- Gives a toy robot its eyes: coloured light from behind has to appear through a smoked visor as two friendly outlined eyes, with no glow elsewhere.
- Datum: middle of the face wall's front; x sideways, z up, depth forward.
- Face wall: flat, with four lamp holes of 7.8 mm at x ±12.8, z ±4.7.
- Visor: its inner rim leaves an oval of half sizes 25.1 x 22.2. Its inside is about 6 mm forward at the eyes' outer edges, more towards the middle. Two posts at x 0, z ±19 end 1.2 forward, and 2 mm screws run through into them.
- Diffusers: two opal oval cups at x ±12.8, half sizes 7.6 x 10.6 at the foot, 3.85 deep.
- No load but the clamping; indoors. One a robot, 60,000 a year.

Light may leave only where the eyes are drawn, so the mask is opaque black ABS, injection moulded. It is a 1.2 mm plate, just what the visor's posts leave in front of the face wall, so the visor's own two screws clamp it.

Two oval cups stand forward from the plate to 5.1 mm and hold the diffusers with 0.15 mm round them. Their side walls also keep one eye's light out of the other.

In each cup's front an oval ring 1.5 mm wide is open, with two round glints of 2.6 and 1.5 mm inside it. A complete ring would let the middle fall out. Bridges 1.4 mm wide at top and bottom hold it, and turn the ring into two arcs.

The plate's oval is 0.2 mm smaller all round than the visor's rim. One end is cut flat at x 24.5, so the stub left by the mould's gate can't touch the visor.

The model, in CadQuery:

```python
"""Eye mask. Black plate behind the visor; each eye's light leaves by two arcs and two glints. Forward is -y, and the middle of the face wall's front is at (0, -15.4, 0)."""

import math
import cadquery as cq

BIG_CLEAR = 2.3
WINDOW_FULL = 2.75
FACE_Y = -15.4
VISOR_SCREW_Z = 19
EYE_X = 12.8
EYE_SIZE = (7.5, 10.5)
EYE_RING = 1.5
GLINTS = [(-1.9, 4.6, 2.6), (0.7, 2.6, 1.5)]  # x from the eye's middle, z, diameter
MASK_SIZE, MASK_WALL, MASK_FRONT, MASK_FLAT = (24.9, 22), 1.2, -20.5, 24.5  # the flat keeps the gate's stub off the visor
SIDES = (1, -1)
FAR = 200


def sin(degrees):
    return math.sin(math.radians(degrees))


def cos(degrees):
    return math.cos(math.radians(degrees))


def front_plane(y, x=0):
    """Workplane square to y: its x is x, its y is z, and it looks forward."""
    return cq.Workplane("XZ", origin=(x, y, 0))


def squircle(angle, fullness):
    """A point of the unit superellipse."""
    reach = (abs(cos(angle)) ** fullness + abs(sin(angle)) ** fullness) ** (-1 / fullness)
    return reach * cos(angle), reach * sin(angle)


def oval_points(half_x, half_y, fullness, count=32, start=-90):
    return [(half_x * u, half_y * v) for u, v in (squircle(start + 360 * k / count, fullness) for k in range(count))]


def eye_size(inset=0.0):
    return EYE_SIZE[0] - inset, EYE_SIZE[1] - inset


def eye_loft(x, y0, inset0, y1, inset1):
    """An eye's outline at y0, drawn forward to another at y1."""
    return (
        front_plane(y0, x)
        .ellipse(*eye_size(inset0))
        .workplane(offset=y0 - y1)
        .ellipse(*eye_size(inset1))
        .loft()
    )


face, seat = MASK_FRONT + MASK_WALL, FACE_Y - MASK_WALL

points = oval_points(*MASK_SIZE, WINDOW_FULL)
mask = (
    front_plane(FACE_Y)
    .spline(points, periodic=True, parameters=list(range(len(points) + 1)), makeWire=True)
    .extrude(MASK_WALL)
)
mask = mask.cut(cq.Workplane(origin=(MASK_FLAT, 0, 0)).box(FAR, FAR, FAR, centered=(False, True, True)))

for side in SIDES:
    x = side * EYE_X
    mask = mask.union(eye_loft(x, seat, -1.4, MASK_FRONT, -1.3))
    mask = mask.cut(eye_loft(x, FACE_Y, -0.25, face, -0.15))

    arcs = front_plane(face, x).ellipse(*eye_size()).ellipse(*eye_size(EYE_RING)).extrude(MASK_WALL)
    arcs = arcs.cut(front_plane(face, x).rect(1.4, 30).extrude(MASK_WALL))
    mask = mask.cut(arcs)

    for across, up, d in GLINTS:
        mask = mask.cut(front_plane(face, x).center(side * across, up).circle(d / 2).extrude(MASK_WALL))

mask = mask.cut(
    front_plane(FACE_Y)
    .pushPoints([(0, side * VISOR_SCREW_Z) for side in SIDES])
    .circle(BIG_CLEAR / 2)
    .extrude(MASK_WALL)
)

result = mask
```
